Behind a welding power source, a cabinet needs a door that lets air through and keeps hands out. The opening is 556 mm wide and 388 mm high, with its corners rounded to 25 mm. Seen from outside the hinges are on the right, 76 and 312 mm above the sill; each has a 12 mm wide arm that comes round the door's edge, and a leaf held by two M5 weld studs with 13 mm flanges, 10 mm above and below the hinge's middle and 44 mm in from the opening's edge. A bought latch needs a 20 × 90 mm cut-out, centred 42 mm from the left edge and 194 mm above the sill. The door shuts against a stop 16 mm behind the outer face. A welded hook near its top carries up to 10 kg of coiled lead. It should be replaceable when dented, and 150 are made a year.

A flat sheet of this size would flap, so the door is a pan: 2 mm DC01, laser-cut, with all four edges folded back by 16 mm. The flanges stiffen it and meet the stop directly.

Outside it measures 551 × 383 mm, which leaves a 2.5 mm gap along each side for coating and hinge play. The corners stay open, and the flanges end early enough to pass the opening's rounded corners with 1.4 mm. That needs no welding or grinding, and only straight folds.

Two notches, 16 mm wide, let the hinge arms through the right flange with 2 mm on each side. The studs are welded on from behind, so the face shows no screws.

Vents are three-armed holes with arms 4 mm wide, too narrow for a finger. They fill a field of 462 × 94 mm low on the door. The sheet round the latch and under the hook stays whole, where the loads come in. So does the sheet under the hinges' studs. With all its arms at full length, the vent level with the lower hinge in the last column would end 5 mm from the lower stud's centre, and the stud's flange would overhang the hole by 1.5 mm. The lower right arm of that vent is therefore 4 mm shorter, which leaves 2.5 mm of sheet beside the flange.

The model, in CadQuery:

```python
"""Rear door, seen from outside: x runs to the right from the opening's middle, y up from the ground, 372 below the sill, and z = 0 is the outer face."""

from math import cos, radians, sin, tan
import cadquery as cq

SKIN = 2
FOLD = 2 * SKIN
DOOR_GAP = 2.5
DOOR_RETURN = 16
DOOR_TIP = 11.5
HINGE_NOTCH = 16
HINGE, SHUT, SILL, LINTEL = 278, -278, 372, 760  # the opening's edges
INSET, LATCH = 42, 566  # the latch's distance from its edge and its height
HINGE_INSET = 76
LATCH_CUT = (90, 20)
STAR_PITCH, STAR_ARM, STAR_SLOT = 25, 15.5, 4  # three-armed vent holes
STUD_ROOM = 4  # one vent's arm is shorter by this, to clear the flange of the lower hinge's lower stud


def fold(length, depth):
    """A flange that is folded inward. Its bend begins on the y axis, with the face on the side of -x."""
    outer, inner, bend = FOLD, FOLD - SKIN, radians(45)
    return (
        cq.Workplane("XZ", origin=(0, length / 2, 0))
        .moveTo(0, 0)
        .threePointArc((outer * sin(bend), outer * cos(bend) - FOLD), (outer, -FOLD))
        .lineTo(outer, -depth)
        .lineTo(inner, -depth)
        .lineTo(inner, -FOLD)
        .threePointArc((inner * sin(bend), inner * cos(bend) - FOLD), (0, -SKIN))
        .close()
        .extrude(length)
    )


def stars(u0, u1, z0, z1):
    """A field of three-armed vent holes, cut off square at its border."""
    step, half = STAR_PITCH * cos(radians(30)), STAR_SLOT / 2
    star = [
        (x * cos(a) - y * sin(a), x * sin(a) + y * cos(a))
        for a in (0, radians(120), radians(240))
        for x, y in ((half, half * tan(radians(30))), (half, STAR_ARM), (-half, STAR_ARM))
    ]
    columns, rows = round((u1 - u0 - 20) / step) + 1, round((z1 - z0) / STAR_PITCH) + 1
    first = ((u0 + u1 - (columns - 1) * step) / 2, z0 - STAR_PITCH / 4)
    border = cq.Workplane("XY").box(u1 - u0, z1 - z0, SKIN).translate(((u0 + u1) / 2, (z0 + z1) / 2, -SKIN / 2))
    holes = cq.Workplane("XY")
    for c in range(columns):
        for r in range(rows + 1):
            u, v = first[0] + c * step, first[1] + (r + c % 2 / 2) * STAR_PITCH
            holes = holes.polyline([(u + x, v + y) for x, y in star]).close()
    return holes.extrude(-SKIN).intersect(border)


vents = stars(-231, 231, 405, 499)
# where the shortened arm ends: lower right, on the last column's vent level with the lower hinge
short_arm = (
    cq.Workplane("XY")
    .box(STUD_ROOM + 1, STAR_SLOT + 1, SKIN, centered=(False, True, False))
    .translate((STAR_ARM - STUD_ROOM, 0, -SKIN))
    .rotate((0, 0, 0), (0, 0, 1), -30)
    .translate((10 * STAR_PITCH * cos(radians(30)), 405 + 1.75 * STAR_PITCH, 0))
)
vents = vents.cut(short_arm)

latch = cq.Workplane("XY", origin=(SHUT + INSET, LATCH, 0)).rect(LATCH_CUT[1], LATCH_CUT[0]).extrude(-SKIN)

width = HINGE - SHUT - 2 * (DOOR_GAP + FOLD)
height = LINTEL - SILL - 2 * (DOOR_GAP + FOLD)
middle = ((HINGE + SHUT) / 2, (SILL + LINTEL) / 2, 0)
part = (
    cq.Workplane("XY", origin=middle)
    .rect(width, height)
    .extrude(-SKIN)
    .edges("|Z")
    .fillet(DOOR_TIP)
    .cut(latch)
    .cut(vents)
)

# One along each straight edge.
for angle, across, along in ((0, width, height), (90, height, width), (180, width, height), (270, height, width)):
    flange = fold(along - 2 * DOOR_TIP, DOOR_RETURN).translate((across / 2, 0, 0))
    part = part.union(flange.rotate((0, 0, 0), (0, 0, 1), angle).translate(middle))

notches = (
    cq.Workplane("XY", origin=(0, 0, -FOLD))
    .pushPoints([(HINGE - DOOR_GAP, SILL + HINGE_INSET), (HINGE - DOOR_GAP, LINTEL - HINGE_INSET)])
    .rect(2 * FOLD, HINGE_NOTCH)
    .extrude(-DOOR_RETURN)
)

result = part.cut(notches)
```
